Needed: the lower corner cover of a mobile robot, front left, round a safety scanner that hangs head down. Datum: robot's middle and floor, x left, y to the rear.

- Scanner axis at (375, -595). Its cap is 100 across, from 160 to 178 high. It looks out level at about 195, over 275 degrees, and needs a clear view between 178 and 215.
- Its bracket stands 55 behind the axis on the diagonal, 100 wide, and reaches down to 179.
- The cover hangs under the flange of the upper cover, the shield, whose lower face is at 215. Threads M5 in the shelf above it are at (238, -577), (268, -577), (357, -410) and (357, -485).
- The shield's sprue leaves a stub on that face at (359, -462). For this cover's stub the face has a well at (359, -448), 9 across and 0.8 deep.
- Neighbouring hatches end at x 220 and y -388, with faces at y -640 and x 420.
- A castor swings within 95 of (300, -490), up to 140 high.
- Keep 30 off the floor and within x 460, y -675.
- It comes off a little downward, then outward along the diagonal. 800 a year.

The scanner's view governs the shape. The cover has a skirt from 41 up to a ledge at 175, and above that only a neck set far back, at x 371 and y -591, just behind the scanner's axis. The beam can therefore run along the robot's front and its left side, which makes 270 degrees. The full 275 are not clear: the last 2.5 at each end fall on the neck, about 100 from the axis, so the scanner's fields must be set to end at 270.

No deeper neck cures this, as the hatches carry the slot on at the same depth. Over the left side's 1190, a beam 2.5 degrees further round comes in by 1190 x tan 2.5° = 52, and the slot stands only 4 behind the axis. With the scanner 48 further out, its cap would reach x 375 + 48 + 50 = 473, past the limit of 460. The need for 275 is therefore missed by 5, and the choice is the lead engineer's: accept 270, or find the scanner another place. 270 is advised: a second scanner, at the rear right, looks along the other two sides and sees all that the lost angles would reach beyond the robot.

Round the scanner the neck is scooped out to a 57 mm radius, 7 clear of the cap, and it is open on the diagonal for the bracket. The cap passes the ledge through a hole of 52 radius. The ledge's front edge falls 5 over 15.

PC-ABS, injection moulded with 3 mm walls, gives the skirt, ledge, neck and top flange in one piece. The skirt's faces lean 0.6 degrees and the neck's 1, and edges where the mould halves shut on each other lean 3. The flange is 24 wide and has four oversize M5 holes, reached from below, and a well for the stub of the shield's sprue. The cover's own sprue belongs at (359, -448), with its stub trimmed to less than 0.8. The skirt stands outside the castor's circle, and its ends ramp back to the hatch faces.

The model, in CadQuery:

```python
"""Scanner cover. It is drawn at the rear left, with y positive, and mirrored to the front left at the end."""

import math
import cadquery as cq

CLEAR = {3: 3.4, 4: 4.5, 5: 5.5, 6: 6.6, 8: 9, 10: 11}
RIM_X = 460
RIM_Y = 675
WALL, DRAFT = 3, 1  # the neck's upright faces lean by the draft, skirt and ends by COVER_DRAFT
ROOT_R = WALL / 2
HOLLOW_R = 2
SHUT_OFF = 3  # the least lean of an edge where a mould's halves shut on each other
CORNER_X, CORNER_Y, CORNER_R = 435, 655, 60
SIDE_X, END_Y = 420, 640  # hatch faces
OPENING_X, OPENING_Y, CORNER_RAMP = 222, 390, 26  # where the corners end, and the ramp down to the hatch
SKIRT_Z = 41
LEDGE_Z = 175
BROW_Z = 215
SLOT_DEPTH, LEDGE_BEVEL, LEDGE_DROP = 49, 15, 5
SLOT_X, SLOT_Y = SIDE_X - SLOT_DEPTH, END_Y - SLOT_DEPTH
CORNER_LAP = 24  # flange of shield and lower cover under the shelf
CORNER_SCREWS = [(238, 577), (268, 577), (357, 410), (357, 485)]
SPRUE_X = SLOT_X - CORNER_LAP / 2
SHIELD_SPRUE_Y = 462
SPRUE_WELL_D, SPRUE_WELL_H = 9, 0.8  # each flange has a well for the stub of the other's sprue
SCANNER_AT = (CORNER_X - CORNER_R, CORNER_Y - CORNER_R)
SCANNER_R = 50
SCANNER_WAY, APRON_Z = SCANNER_R + 2, LEDGE_Z + 4  # cover and shield are open behind the scanner, and its bracket closes the slot there
COVER_DRAFT, SEAM_WEB = 0.6, 2 * WALL


def slope(angle):
    return math.tan(math.radians(angle))


def heading(start, end):
    return cq.Vector(end[0] - start[0], end[1] - start[1]).normalized()


def level(z):
    return cq.Workplane("XY", origin=(0, 0, z))


def inset(corners, by):
    """An anticlockwise outline moved inward."""
    moved = []
    for before, (x, y, r), after in zip(corners[-1:] + corners, corners, corners[1:] + corners[:1]):
        a, b = heading(before, (x, y)), heading((x, y), after)
        shift = cq.Vector(-a.y - b.y, a.x + b.x) * (by / (1 + a.dot(b)))
        moved.append((x + shift.x, y + shift.y, r - by if r else 0))
    return moved


def outline(corners, z):
    """A wire through corners (x, y, radius), the first of them sharp."""
    sketch = level(z).moveTo(*corners[0][:2])
    for before, (x, y, r), after in zip(corners, corners[1:], corners[2:] + corners[:1]):
        if r:
            a, b = heading(before, (x, y)), heading((x, y), after)
            reach = r * math.tan(a.getAngle(b) / 2)
            sketch = sketch.lineTo(x - a.x * reach, y - a.y * reach)
            sketch = sketch.tangentArcPoint((x + b.x * reach, y + b.y * reach), relative=False)
        else:
            sketch = sketch.lineTo(x, y)
    return sketch.close().val()


def cone(spot, r, top, bottom, lean):
    """A round plug of radius r at its top, narrower toward the bottom."""
    height = top - bottom
    return cq.Solid.makeCone(r - height * slope(lean), r, height, pnt=cq.Vector(*spot, bottom))


def corner_plan(blend):
    return [(OPENING_X - CORNER_RAMP, OPENING_Y - CORNER_RAMP, 0), (2 * SIDE_X - CORNER_X, OPENING_Y - CORNER_RAMP, 0),
            (CORNER_X, OPENING_Y + CORNER_RAMP, blend), (CORNER_X, CORNER_Y, CORNER_R),
            (OPENING_X + CORNER_RAMP, CORNER_Y, blend), (OPENING_X - CORNER_RAMP, 2 * END_Y - CORNER_Y, 0)]


def open_back(x, y, start, end):
    """Opens a corner's two ends behind the faces at x and y, but for a narrow web whose edge leans."""
    x, y = x - SEAM_WEB, y - SEAM_WEB
    return (
        level(start)
        .polyline([(0, 0), (x, 0), (x, OPENING_Y + CORNER_RAMP), (OPENING_X + CORNER_RAMP, y), (0, y)])
        .close()
        .extrude(end - start, taper=SHUT_OFF)
    )


def corner_cover_body(wall):
    """Skirt, ledge and the slot's back wall; with a wall, the room inside them."""
    neck = (
        level(LEDGE_Z - 6)
        .moveTo(150 + wall, 320 + wall)
        .rect(SLOT_X - 150 - 2 * wall, SLOT_Y - 320 - 2 * wall, centered=False)
        .extrude(BROW_Z - wall - LEDGE_Z + 6, taper=DRAFT)
        .cut(cone(SCANNER_AT, SCANNER_R + 7 + wall, BROW_Z, LEDGE_Z - 6, DRAFT))
    )

    # skirt, and the bevel up to the ledge
    top = LEDGE_Z - wall
    bevel, drop = LEDGE_BEVEL - wall / 2, LEDGE_DROP - wall / 6
    edge_z = top - drop
    plan, by = corner_plan(20), wall - 0.7
    sections = [
        outline(inset(plan, by), SKIRT_Z),
        outline(inset(plan, by + (edge_z - SKIRT_Z) * slope(COVER_DRAFT)), edge_z),
        outline(inset(plan, by + (top - SKIRT_Z) * slope(COVER_DRAFT) + bevel), top),
    ]
    body = cq.Workplane(obj=cq.Solid.makeLoft(sections, True))
    body = body.edges(
        cq.selectors.BoxSelector((0, 0, edge_z - 0.1), (RIM_X, RIM_Y, edge_z + 0.1))
    ).fillet(HOLLOW_R if wall else 4)

    end = wall - 0.5
    corner_only = (
        level(SKIRT_Z)
        .moveTo(OPENING_X + end, OPENING_Y + end)
        .rect(RIM_X - OPENING_X - 2 * end, RIM_Y - OPENING_Y - 2 * end, centered=False)
        .extrude(BROW_Z - SKIRT_Z, taper=COVER_DRAFT)
    )
    body = body.union(neck).intersect(corner_only, clean=True)

    # the foot of the neck
    body = body.edges(
        cq.selectors.BoxSelector((0, 0, top - 0.1), (SLOT_X, SLOT_Y, top + 0.1))
    ).fillet(ROOT_R + wall)
    if wall:
        # webs and flange
        body = (
            body.faces("<X or <Y or >Z")
            .edges()
            .filter(lambda e: e.Center().z > SKIRT_Z + 1)
            .fillet(ROOT_R)
        )
    return body


def flange_inside():
    """What the flanges of shield and lower cover leave open."""
    start, end = BROW_Z + 1, BROW_Z - SEAM_WEB
    return (
        level(start)
        .rect(SLOT_X - CORNER_LAP, SLOT_Y - CORNER_LAP, centered=False)
        .extrude(end - start, taper=SHUT_OFF)
        .cut(cone(SCANNER_AT, SCANNER_R + 12, start, end, -SHUT_OFF))
    )


def behind_scanner():
    """The way for a scanner's bracket."""
    start, end = BROW_Z + 1, APRON_Z - 1
    return (
        cq.Workplane(cq.Plane(origin=(*SCANNER_AT, start), xDir=(1, -1, 0), normal=(0, 0, 1)))
        .center(0, -50)
        .rect(2 * (SCANNER_WAY + 1.5), 100)
        .extrude(end - start, taper=SHUT_OFF)
    )


def corner_cover():
    screw_holes = (
        level(BROW_Z - WALL)
        .pushPoints(CORNER_SCREWS)
        .circle((CLEAR[5] + 0.5) / 2)
        .extrude(WALL)
    )
    scanner_hole = (
        level(LEDGE_Z - WALL - LEDGE_DROP)
        .center(*SCANNER_AT)
        .circle(SCANNER_WAY)
        .extrude(WALL + LEDGE_DROP)
    )
    return (
        corner_cover_body(0)
        .cut(corner_cover_body(WALL))
        .cut(open_back(SIDE_X, END_Y, SKIRT_Z, LEDGE_Z - SEAM_WEB))
        .cut(open_back(SLOT_X, SLOT_Y, LEDGE_Z - SEAM_WEB, BROW_Z - SEAM_WEB))
        .cut(flange_inside())
        .cut(behind_scanner())
        .cut(cone((SPRUE_X, SHIELD_SPRUE_Y), SPRUE_WELL_D / 2, BROW_Z, BROW_Z - SPRUE_WELL_H, 45))
        .cut(screw_holes)
        .cut(scanner_hole)
    )


result = corner_cover().mirror("XZ")
```
